- Closes the top of a valve's drive: backs up the closing springs, stops the piston, and keeps the springs captive in service.
- Datum: the cylinder's upper end.
- Retaining plate: 10 mm thick, 56.2 mm hole, with a recess 60.2 mm wide and 3 mm deep in its underside.
- Springs: 48.5 mm and 38.5 mm outside; upper ends at 49 mm. They push with 535 to 860 N.
- Piston: an annulus 50 to 59.6 mm wide that arrives at the datum. With the springs it pushes up with 1,485 N at most.
- Spring cup: a 30 mm tube whose top lip has a 13 mm hole. The lip's underside is 1.5 mm above the datum when shut, and the cup rises 45 mm, to 48.5 mm.
- Air above the piston, 127 cm³ a stroke, must get out within 0.7 s.
- Room: 80 mm high. 200 °C.
- 500 a year.

Three jobs meet in one piece of 6061, turned outside, milled inside and anodised black.

The rim, 60 by 3 mm, is trapped under the retaining plate, and the springs hold it there. Its underside is also the piston's stop. The bore is 50 mm, which clears the outer spring and leaves a 3 mm wall.

A 12 mm post runs from the roof down to the datum, through the spring cup's lip. Its M5 thread, 12 mm deep, takes a screw and a wide washer that catch the lip, so the springs can't fly out.

The roof is 3 mm thick, with its underside at 49 mm. The springs press near the wall, so even at the rounded edge, where 2.2 mm remain, bending is about 33 MPa. Three 4 mm vents give 38 mm², and the air leaves at about 5 m/s.

CAD program (CadQuery, mm):

```python
"""Cap. The springs hold its rim under the top plate. The rim stops the piston; the post in the middle cages the springs."""

import cadquery as cq

CORE = {2: 1.6, 3: 2.5, 4: 3.3, 5: 4.2}
TOP_T = 10
CAP_D, CAP_H, CAP_R, CAP_HOLE = 56, 42, 5, 4
CAP_HOLES = (11, 90, 360, 3)  # vents
CAP_RIM_D = 60
CAP_RIM_H = 3
CAP_BORE = 50
CAP_ROOF = 3
POST_D = 12
POST_TAP = (5, 12, CORE[5], 14.5)


def ring(outer, bore, height):
    return cq.Workplane("XY").circle(outer / 2).circle(bore / 2).extrude(height)


def tapped(d, depth, core, drilled):
    """Blind thread going up from the origin."""
    thread = cq.Workplane("XY").circle(d / 2).extrude(depth)
    return thread.union(cq.Workplane("XY").circle(core / 2).extrude(drilled))


vents = (
    cq.Workplane("XY")
    .polarArray(*CAP_HOLES)
    .circle(CAP_HOLE / 2)
    .extrude(TOP_T + CAP_H)
)

result = (
    cq.Workplane("XY")
    .circle(CAP_D / 2)
    .extrude(TOP_T + CAP_H)
    .faces(">Z")
    .edges()
    .fillet(CAP_R)
    .union(cq.Workplane("XY").circle(CAP_RIM_D / 2).extrude(CAP_RIM_H))
    .cut(ring(CAP_BORE, POST_D, TOP_T + CAP_H - CAP_ROOF))
    .cut(tapped(*POST_TAP))
    .cut(vents)
)
```
